An AGV backs onto a dock whose two sprung pins feed it 48 V at 20 A. Design the block that carries its two contacts and keeps the poles apart. Quantity: 300 a year.

Origin: the middle of the block's front face, 33 mm above the floor. The pins meet the contacts at 34 to each side. Each contact is copper, 50 × 16 × 6, and must sit below the face. Two M5 screws at 26 mm pitch hold it from behind, through brass sleeves 8 across and 9 long that carry the current. Screw head and washer take 6 mm, plus a cable lug; leads leave upward.

The rear cover's opening is 180 wide and runs from 20 to 47 above the floor. Two brackets above have M4 threads at ±76.6, 16 behind the face. An 8 mm cover closes the back with M4 screws at ±67. The chassis edge is 39 behind the face. Hirers' staff may touch the front; a diode in the vehicle keeps the contacts dead off the dock.

The block must insulate, take knocks and hold threads, so it is acetal. Its pockets open from two sides, and at 300 a year milling from plate needs no mould.

Its 30 mm depth comes from the stack: a 12 mm front pocket, a 9 mm web to match the sleeves, and a 9 mm chamber behind. The 6 mm contacts then lie 6 mm below the face. The chamber holds the 6 mm of head and washer and leaves 3 mm for the lug. With the 8 mm cover the total is 38, 1 mm short of the chassis edge.

Each pole has its own pocket and chamber. The solid between them is 12 mm in front and 22 mm behind. An 8 mm slot lets each lead out upward. A finger fits the 20 mm high front pockets and reaches the contacts, so it is the diode that makes them safe to touch, not their depth.

Outside it is 178 × 26 mm, which fits the opening. Two M4 screws rise from below into the brackets, their heads sunk 5 mm. The cover's screws get threads 10 mm deep.

The model, in CadQuery:

```python
"""Charging block: x runs across the vehicle, y up and z out of the front face, which is at z = 0.

The skin of the rear cover is worked out in the vehicle's own axes, x to the rear and z up; there the front face is at x = 403.
"""

from math import asin, cos, radians, sin, tan
import cadquery as cq

BODY_L, END_R = 814, 900
SKIN_T = 1.5
CHARGE_W, CHARGE_H, CHARGE_DEPTH, CHARGE_FACE_X = 178, 26, 30, 403
CHARGE_POCKET_W, CHARGE_POCKET_H, CHARGE_POCKET_DEPTH, CHARGE_POCKET_R, CHARGE_SCREW_Y, CHARGE_SCREW_SINK = 56, 20, 12, 6, 78, 5
CONTACT_Y = 34
CONTACT_PITCH = 26
SPACER_HOLE_D = 8.1
TERMINAL_W, TERMINAL_H, TERMINAL_DEPTH, TERMINAL_SLOT_W = 46, 18, 9, 8  # each pole's screw heads and lug lie in a chamber of their own
TERMINAL_SCREW_Y = 67
TERMINAL_THREAD = 10
BRACKET_W = 30
BRACKET_HOLE = 15
PITCH = {4: 0.7}
CLEAR = {4: 4.5}
TAP_DRILL = {4: 3.3}
CBORE = {4: 8}
UP = (True, True, False)


def inside(half_width):
    """How far in from the skin a flat face of that width seats."""
    return -SKIN_T - half_width**2 / (2 * END_R)


def charge_hole(y):
    """The bracket's hole, square in from the skin's end arc at y."""
    angle = asin(y / END_R)
    r = END_R + inside(BRACKET_W / 2) - BRACKET_HOLE
    return (BODY_L / 2 - END_R + r * cos(angle), r * sin(angle))


CHARGE_HOLES = [charge_hole(-CHARGE_SCREW_Y), charge_hole(CHARGE_SCREW_Y)]
CONTACT_HOLES = [(side * CONTACT_Y + d, 0) for side in (-1, 1) for d in (-CONTACT_PITCH / 2, CONTACT_PITCH / 2)]
TERMINAL_SLOTS, TERMINAL_SCREWS = [CONTACT_HOLES[0][0], CONTACT_HOLES[-1][0]], [(TERMINAL_SCREW_Y, 0), (-TERMINAL_SCREW_Y, 0)]


def blind_thread(size, depth):
    """A thread up into the bottom face, with the tap drill's room under it."""
    r, floor = TAP_DRILL[size] / 2, depth + 2 * PITCH[size]
    tip = floor + r * tan(radians(31))
    return (
        cq.Workplane("XZ", origin=(0, 0, -CHARGE_DEPTH))
        .polyline([(0, 0), (size / 2, 0), (size / 2, depth), (r, depth), (r, floor), (0.01, tip), (0, tip)])
        .close()
        .revolve(360, (0, 0, 0), (0, 1, 0))
    )


CHARGE_BOLTS = [(y, x - CHARGE_FACE_X) for x, y in CHARGE_HOLES]

pockets = (
    cq.Workplane("XY", origin=(0, 0, -CHARGE_POCKET_DEPTH))
    .pushPoints([(-CONTACT_Y, 0), (CONTACT_Y, 0)])
    .box(CHARGE_POCKET_W, CHARGE_POCKET_H, CHARGE_POCKET_DEPTH, centered=UP)
    .edges("|Z")
    .fillet(CHARGE_POCKET_R)
)

# a chamber for each pole, and a slot up for its lead
chambers = (
    cq.Workplane("XY", origin=(0, 0, -CHARGE_DEPTH))
    .pushPoints([(-CONTACT_Y, 0), (CONTACT_Y, 0)])
    .box(TERMINAL_W, TERMINAL_H, TERMINAL_DEPTH, centered=UP)
    .edges("|Z")
    .fillet(CHARGE_POCKET_R)
)
slots = (
    cq.Workplane("XY", origin=(0, 0, -CHARGE_DEPTH))
    .pushPoints([(y, CHARGE_H / 2) for y in TERMINAL_SLOTS])
    .box(TERMINAL_SLOT_W, CHARGE_H, TERMINAL_DEPTH, centered=UP)
)

part = (
    cq.Workplane("XY", origin=(0, 0, -CHARGE_DEPTH))
    .box(CHARGE_W, CHARGE_H, CHARGE_DEPTH, centered=UP)
    .cut(pockets)
    .cut(chambers)
    .cut(slots)
    .copyWorkplane(cq.Workplane("XY"))
    .pushPoints(CONTACT_HOLES)
    .hole(SPACER_HOLE_D)
)

thread = blind_thread(4, TERMINAL_THREAD)
for x, y in TERMINAL_SCREWS:
    part = part.cut(thread.translate((x, y, 0)))

result = (
    part.copyWorkplane(cq.Workplane("XZ", origin=(0, -CHARGE_H / 2, 0)))
    .pushPoints(CHARGE_BOLTS)
    .cboreHole(CLEAR[4], CBORE[4], CHARGE_SCREW_SINK)
)
```
